The right foot of a rolling toy robot is a shell round a finished gear case. This is its inner half. Positions are (toward the heel, up) from a point on the floor 10 mm behind the ankle axis; depths are from the foot's middle plane, where the halves meet.

1. Gear case: two Ø3 pegs, on the ends of Ø3.6 columns, at (−31, 10.5) and (3.5, 16), from depth 17.6 to 20.6. They carry the foot.
2. Drive wheel Ø24 at (20, 12), depth 14.8 to 20.8, with a soft tyre that may bulge.
3. Toe roller Ø14, 8 wide, at (−42.5, 7), on a fixed pin Ø2 × 20.
4. Outer half: bosses for 2.6 mm screws at (−49.5, 16.5) and (29.3, 25.5), standing 0.8 past the joint.
5. Shin: swings ±12° about the ankle at (−10, 35). Its hem passes (−29, 30.8), (−20, 23.6), (3, 25.5) and (19, 33.5).
6. A child may push up on the toe with 20 N.

100,000 a year, smooth floors.

The shell hangs on the gear case, keeps wheels and roller free, and passes the toe's push to the pegs. It is an ABS injection moulding with 1.8 mm walls, with the screw wells on this side so that the heads face the other leg.

Two tubes with 3.12 mm bores take the case's pegs, so screwing the halves together also traps the case: its columns stop in the tubes' lead-ins, Ø3.72 at the mouth, with 0.16 mm to spare at each side. A third post holds the roller's pin in a 2.18 mm seat and ends 0.25 mm beside the roller.

The sole runs 3.6 mm above the floor and has windows for wheel and roller. Round the tyre the posts and ribs inside are cut back, at least 0.6 mm clear of the tread. The heel screw's well is cut by this too, and two short ribs tie it to the wall.

The open top follows the shin's hem at a distance, low under the ankle and higher toward toe and heel, so the foot can swing its 12° both ways. A small tab carries the instep's top forward.

The part in build123d (millimetres):

```python
"""Right foot inner."""

import math
from functools import cache
from itertools import combinations
from build123d import *

WALL = 1.8
RIB = 1.3
DRAFT, CORE_DRAFT = 1.2, 0.6
BLEND = 1
PAST, ABOVE = 0.3, 60  # how far a hollow reaches under the parting, and a cutter over it
PLAY = 0.25
BIG = (2.6, 8, 4.9)
SPIGOT, SEAT = 0.8, 2.4  # a boss enters its well so far; the screw head bears so far from the well's end
PILOT_DEPTH = 9
FOOT = [[(-57.5, 3.6, 17.6), (-8, 3.6, 32), (8, 3.6, 28.3), (26, 3.6, 26.8), (36, 3.6, 20), (-53.5, 24, 18.8), (-6, 20.3, 30), (8, 20.3, 27.6), (26, 20.3, 25.8), (35.5, 20, 19.3)],
        [(-62, 3.8, 10.6), (-58.3, 3.8, 16.8), (-52, 35.7, 13.7), (-54, 33.8, 13.2), (-26, 38.3, 17), (-14, 19, 26.5), (-51, 22, 17.3), (-14, 8, 26)],
        [(6, 18, 26.6), (26, 18, 25.3), (35, 18, 18.6), (34.6, 31.5, 15), (8, 31.5, 22.3), (8, 10, 25), (34, 10, 17)],
        [(6, 22, 29.3), (5.5, 18.5, 31), (19, 10, 29.8), (22, 14, 27.8), (20, 26, 24), (8, 24, 25)]]
INSTEP_TAB = [(-33, 39.2, 9.5), (-43, 38.2, 4.5), (-43, 35, 4.5), (-33, 35, 9.5)]
SKID = [(-60, 4.5, 9), (-59.5, 1.6, 6), (-58.5, 0.8, 3), (-56.5, 0.8, 3), (-56, 4.5, 9)]
HEEL_SKID = [(32.2, 4.5, 9), (33.8, 0.7, 7), (35.7, 0.7, 7), (35.8, 4.5, 9)]  # catches a backward tilt of 3 degrees
FOOT_MOUTH = [(-34, 45), (-31.6, 36), (-30.6, 29), (-25, 22.5), (-19, 21.3), (3, 22), (13, 24.6), (21.3, 26.6), (22, 45)]
FOOT_SCREWS = [(-49.5, 16.5), (29.3, 25.5)]
MODULE = 0.5
STAGES = [(8, 28), (10, 30), (10, 26), (12, 22)]
WHEEL = 24
WHEEL_WIDTH = 6
WHEEL_X = 14.8
TYRE_ROOM = 0.8
AXLE_Y = 20
TRAIN_Z = 16
MOTOR_FACE = 6.5
CASE_PEG_X = 17.6
CASE_PEGS = [(-31, 10.5), (3.5, TRAIN_Z)]
IDLER, IDLER_WIDTH, IDLER_Y, IDLER_PIN = 14, 8, -42.5, (2, 20)


def oblong(x0, x1, y0, y1):
    return [(x0, y0), (x1, y0), (x1, y1), (x0, y1)]


def one(shapes):
    """Several solids as one body."""
    first, *rest = [solid for shape in shapes for solid in shape.solids()]
    return Part((first.fuse(*rest) if rest else first).solids())


def dot(a, b):
    return a[0] * b[0] + a[1] * b[1] + a[2] * b[2]


@cache
def hull_planes(points):
    """Normal and distance of each facet round these corners; upright facets lean in by the draft."""
    corners, planes, lean = sorted({*points, *((x, y, 0) for x, y, _ in points)}), {}, math.radians(DRAFT)
    for a, b, c in combinations(corners, 3):
        u, v = [q - p for p, q in zip(a, b)], [q - p for p, q in zip(a, c)]
        n = (u[1] * v[2] - u[2] * v[1], u[2] * v[0] - u[0] * v[2], u[0] * v[1] - u[1] * v[0])
        size = math.hypot(*n)
        for normal in ([way * k / size for k in n] for way in (1, -1) if size > 1e-9):
            far = dot(normal, a)
            if normal[2] > -0.5 and all(dot(normal, p) < far + 1e-7 for p in corners):
                if normal[2] < math.sin(lean):
                    k = math.cos(lean) / math.hypot(*normal[:2])
                    normal, far = (normal[0] * k, normal[1] * k, math.sin(lean)), far * k
                planes[tuple(round(k, 5) for k in normal)] = (tuple(normal), far)
    return list(planes.values())


def facets(points, inset=0.0):
    """A faceted block that stands on the parting plane; with an inset, the hollow inside it."""
    planes = [(n, far - inset) for n, far in hull_planes(tuple(points))] + [((0, 0, -1), PAST * (inset > 0))]
    faces = []
    for normal, far in planes:
        sheet = Plane(Vector(normal) * far, z_dir=normal)
        rim = [tuple(sheet.from_local_coords((u * 900, v * 900))) for u, v in oblong(-1, 1, -1, 1)]
        for n, limit in (p for p in planes if p[0] != normal):
            kept = []
            for a, b in zip(rim, rim[1:] + rim[:1]):
                over_a, over_b = dot(n, a) - limit, dot(n, b) - limit
                kept += [a] * (over_a <= 0)
                if over_a * over_b < 0:
                    kept.append(tuple(p + (q - p) * over_a / (over_a - over_b) for p, q in zip(a, b)))
            rim = kept
        rim = [a for a, b in zip(rim, rim[1:] + rim[:1]) if math.dist(a, b) > 1e-6]
        if len(rim) > 2:
            faces.append(Face(Wire.make_polygon(rim)))
    return Solid(Shell(faces))


def blended(points, inset=0.0):
    """A faceted block whose outer edges are rounded off."""
    return facets(points, inset) if inset else facets(points, BLEND).offset_3d(None, BLEND, kind=Kind.ARC) & slab()


def grown(outline, by):
    """An outline moved outward, with mitred corners."""
    way = math.copysign(1, sum(a[0] * b[1] - a[1] * b[0] for a, b in zip(outline, outline[1:] + outline[:1])))
    out = []
    for a, b, c in zip(outline[-1:] + outline[:-1], outline, outline[1:] + outline[:1]):
        u, v = (Vector(b) - Vector(a)).normalized(), (Vector(c) - Vector(b)).normalized()
        k = way * by / (1 + u.dot(v))
        out.append((b[0] + k * (u.Y + v.Y), b[1] - k * (u.X + v.X)))
    return out


def prism(outline, z0=-1, z1=ABOVE, draft=0.0):
    """An outline at z0 carried to z1; a positive draft narrows it on the way."""
    near, far = [(*p, z0) for p in outline], [(*p, z1) for p in grown(outline, -abs(z1 - z0) * math.tan(math.radians(draft)))]
    sides = [[near[k - 1], near[k], far[k], far[k - 1]] for k in range(len(near))]
    return Solid(Shell([Face(Wire.make_polygon(rim)) for rim in (near, far, *sides)]))


def rod(at, d, z0=-1, z1=ABOVE, draft=0.0):
    """A round of diameter d at z0, carried to z1; a positive draft narrows it on the way."""
    base, long = Plane((*at, z0), x_dir=(1, 0, 0), z_dir=(0, 0, z1 - z0)), abs(z1 - z0)
    return Solid.make_cone(d / 2, d / 2 - long * math.tan(math.radians(draft)), long, base) if draft else Solid.make_cylinder(d / 2, long, base)


def slab(inset=0.0):
    """All that lies over the parting plane."""
    return prism(oblong(-200, 200, -200, 400), -PAST * (inset > 0), 2 * ABOVE)


def within(skin, *features, wall=WALL):
    """Bosses and ribs, ended in the middle of the wall."""
    return one(features) - (slab() - skin(wall / 2))


def rib(outline, start=0.0):
    return prism(outline, start, ABOVE, -CORE_DRAFT)


def tube(at, outer, bore, start):
    """A cored post that hangs from the wall down to start, with a lead-in."""
    mouth = rod(at, bore + 0.6, start, start + 0.3, 45)
    return rod(at, outer, start, ABOVE, -CORE_DRAFT) - rod(at, bore, start, start + PILOT_DEPTH * bore, CORE_DRAFT) - mouth


def boss(at, screw, start=-SPIGOT):
    return tube(at, 2 * screw[0] + 0.3, 0.8 * screw[0], start)


def well_wall(at, screw, reach):
    """The tube round a sunk screw, with the recess that pilots its boss."""
    return rod(at, screw[2] + 2.8, -reach, ABOVE, -CORE_DRAFT) - rod(at, 2 * screw[0] + 0.5, -reach, SPIGOT - reach)


def well(at, screw, reach=0):
    return rod(at, screw[2] + 0.5, SEAT - reach, ABOVE, -CORE_DRAFT) + rod(at, screw[0] + 0.3, -reach, SEAT + 1)


def screw_fittings(places, screw, wells, reach=0):
    return [well_wall(at, screw, reach) if wells else boss(at, screw, reach - SPIGOT) for at in places]


@cache
def foot_skin(inset):
    return one([blended(block, inset) for block in FOOT])


def foot_ports():
    """The open top under the skirt, and the sole's windows for wheels and idler."""
    reach = WHEEL_X + WHEEL_WIDTH + 0.8
    return [prism(oblong(-24, 14, 17.8, 26), -1, reach + 0.6, DRAFT), prism(oblong(AXLE_Y - 12.2, AXLE_Y + 11.5, 0, 7), -1, reach, DRAFT), prism(oblong(IDLER_Y - 7.8, IDLER_Y + 7.8, 0, 7), -1, IDLER_WIDTH / 2 + 0.8, DRAFT)]


def foot_mouth():
    return prism(FOOT_MOUTH, 0, 40, -CORE_DRAFT)


@cache
def foot(inner, motor_side):
    skin = foot_skin
    with BuildPart() as shell:
        add([skin(0), facets(INSTEP_TAB)] + [facets(SKID), facets(HEEL_SKID)] * (not inner))
        add([skin(WALL), foot_mouth(), *foot_ports()], mode=Mode.SUBTRACT)
        idler_at, idler_face = (IDLER_Y, IDLER / 2), IDLER_WIDTH / 2 + PLAY
        idler_post = tube(idler_at, 4.6, 1.5, idler_face) - rod(idler_at, IDLER_PIN[0] + 0.18, idler_face, IDLER_PIN[1] / 2 + PLAY, CORE_DRAFT)
        fittings = [*(tube(at, 6.4, 3.12, CASE_PEG_X + 0.1) for at in CASE_PEGS), idler_post, *screw_fittings(FOOT_SCREWS, BIG, inner)]
        x, y = FOOT_SCREWS[-1]
        fittings += [rib(tie, 1) for tie in (oblong(x + 1.8, x + 6, y - 1.8, y + 1.8), oblong(x - 1.8, x + 1.7, y + 1.9, y + 6))]
        if motor_side:
            fittings.append(rib(oblong(GEAR_AT[0][0] - 4, GEAR_AT[0][0] + 4, TRAIN_Z - 3 - RIB, TRAIN_Z - 3), 27.1 - MOTOR_FACE))  # keeps the motor in its cradle
        tyre_room = rod((AXLE_Y, WHEEL / 2), WHEEL + 2 * TYRE_ROOM, 0, WHEEL_X + WHEEL_WIDTH, CORE_DRAFT)
        add(within(skin, *fittings) - tyre_room)
        if inner:
            add([well(at, BIG) for at in FOOT_SCREWS], mode=Mode.SUBTRACT)
    return shell.part


CENTRES = [MODULE * (pinion + wheel) / 2 for pinion, wheel in STAGES]
LAST_Y = AXLE_Y - math.sqrt(CENTRES[-1] ** 2 - (TRAIN_Z - WHEEL / 2) ** 2)
GEAR_AT = [(LAST_Y - sum(CENTRES[k:-1]), TRAIN_Z) for k in range(4)] + [(AXLE_Y, WHEEL / 2)]  # motor, three compound gears, axle

result = foot(True, False)
```
